One wrist joint of a picking arm sits in a cast elbow, which needs a removable cover over its board and leads. z is the joint's axis, z 0 the drive's seat, and the elbow's neck leaves toward −x, mm.

Outside, the casting is a 70 barrel that ends in a half ball round z −53; the neck is 68 in diameter at that height. The cover should carry on this surface. The casting's opening has these edges: the plane x 16 from z −23 to −62, then the plane z −62 back to x −26, then the plane x −26 downward. The corners between them, and the upper one at x 16, z −23, where the opening turns outward, are rounded to a radius of 6 mm. M2.5 threads enter the x 16 face at y ±26.5, z −50.

Inside, the 51 mm motor sleeve reaches z −43, the 50 mm board z −65 and the leads z −77. Drips and damp must stay out. No load but knocks. 20 a year.

The cover has to continue a ball and a neck across a stepped joint. That is a costly mould for 20 pieces a year, and simple for a powder printer, so I sinter it in PA12 and paint it.

The wall is 2.5 mm. On the axis it leaves room down to z −85.5, more than 8 mm beyond the leads, and less toward the sides of the ball. The upper edge is cut out to 53 mm, 1 mm clear of the motor sleeve all round.

It seats on the x faces, where the two screws pull. Along the z faces it stops 0.4 mm short, so that printing tolerance can't hold it off its seat. A rebate inside the edge takes a foam strip, 1.5 x 1 mm, and squeezes it to 0.7; a lip of 0.9 mm hides it.

The M2.5 screws stand in solid posts. Their heads sink into pockets, with 2.5 mm of nylon under them; only the outer edge of each head stands out of the round surface, by about 1 mm. The screws pass inside the foam, which therefore can't keep drips from creeping under the heads, through the 2.9 mm holes and in to the board. So each screw goes in with a ring of silicone sealant under its head, of the neutral-cure kind, which gives off no acid to corrode the board. Whoever takes the cover off wipes the old rings away and lays new ones.

The part in FreeCAD (millimetres):

```python
"""Wrist elbow cap."""

import math

import FreeCAD as App
import Part
from FreeCAD import Vector

d, sleeve = 70, 51  # housing and motor sleeve
out_z, face = 14, 9
cut, window, cap_m, cap_y = 16, 23, 2.5, 26.5  # the cap's opening and screws
SHELL_WALL = 2.5
CAP_GAP, SEAL_W, SEAL_T, REBATE = 0.4, 1.5, 1, 0.7  # foam strip in the edge of each cap
at, neck, rear, chin, cap_z = 53, 51, 62, -26, -50
CLEAR = 2.9
CAP_HEAD = 4.5
SIDES = (-1, 1)
X, Y, Z = Vector(1, 0, 0), Vector(0, 1, 0), Vector(0, 0, 1)


def drilled(r, depth, top=0):
    return Part.makeCylinder(r, depth, Vector(0, 0, top), -Z)


def cap_zone(out=0, back=0):
    """The stepped part of a housing that its cap takes, seen from the side."""
    x1, x2, z1, z2, far = cut + out, chin + out, -window - back, -rear - back, 200
    r = 6
    k = r * (1 - math.sqrt(0.5))

    def line(a, b):
        return Part.LineSegment(Vector(a[0], -d, a[1]), Vector(b[0], -d, b[1])).toShape()

    def arc(a, b, c):
        return Part.Arc(*[Vector(x, -d, z) for x, z in (a, b, c)]).toShape()

    profile = Part.Wire([
        line((far, z1), (x1 + r, z1)),
        arc((x1 + r, z1), (x1 + k, z1 - k), (x1, z1 - r)),
        line((x1, z1 - r), (x1, z2 + r)),
        arc((x1, z2 + r), (x1 - k, z2 + k), (x1 - r, z2)),
        line((x1 - r, z2), (x2 + r, z2)),
        arc((x2 + r, z2), (x2 + k, z2 - k), (x2, z2 - r)),
        line((x2, z2 - r), (x2, -far)),
        line((x2, -far), (far, -far)),
        line((far, -far), (far, z1)),
    ])
    return Part.Face(profile).extrude(Y * (2 * d))


def housing_outside(inset=0, start=0):
    r = d / 2 - inset
    barrel = drilled(r, start + at, start)
    # lower half of a ball, with its poles on the y axis
    end = Part.makeSphere(r, Vector(), Z, -90, 90, 180).rotated(Vector(), X, -90)
    end.translate(Vector(0, 0, -at))
    length = neck + out_z - face
    branch = Part.makeCylinder(r - 1, length, Vector(-length, 0, -at), X)
    return barrel.multiFuse([end, branch])


def cap_band(room=0):
    """The foam strip along the inside of a cap's edge, or with room its rebate."""
    squeeze, inner = SEAL_T - REBATE, SHELL_WALL - 0.05
    band = housing_outside(inner - SEAL_W - room / 2).cut(housing_outside(inner + room))
    return band.common(cap_zone(-squeeze, -squeeze)).cut(cap_zone(REBATE, REBATE))


room = housing_outside(SHELL_WALL, -window - SHELL_WALL - CAP_GAP)
for s in SIDES:
    centre = Vector(cut - d / 2, s * cap_y, cap_z)
    post = Part.makeCylinder(1.7 * cap_m, d, centre, X)
    post.rotate(centre, X, -90 * s)  # seam towards the wall
    room = room.cut(post)

cap = housing_outside().cut(room)
cap = cap.common(cap_zone(back=CAP_GAP))
cap = cap.cut(cap_band(0.1))
cap = cap.cut(drilled(sleeve / 2 + 1, window + 2 * SHELL_WALL))
for s in SIDES:
    hole = Vector(cut, s * cap_y, cap_z)
    cap = cap.cut(Part.makeCylinder((CAP_HEAD + 0.8) / 2, 20, hole + X * SHELL_WALL, X))
    cap = cap.cut(Part.makeCylinder(CLEAR / 2, 20 + SHELL_WALL, hole, X))  # inside the foam: neutral-cure silicone under each head seals it

result = cap.removeSplitter()
Part.show(result)
```
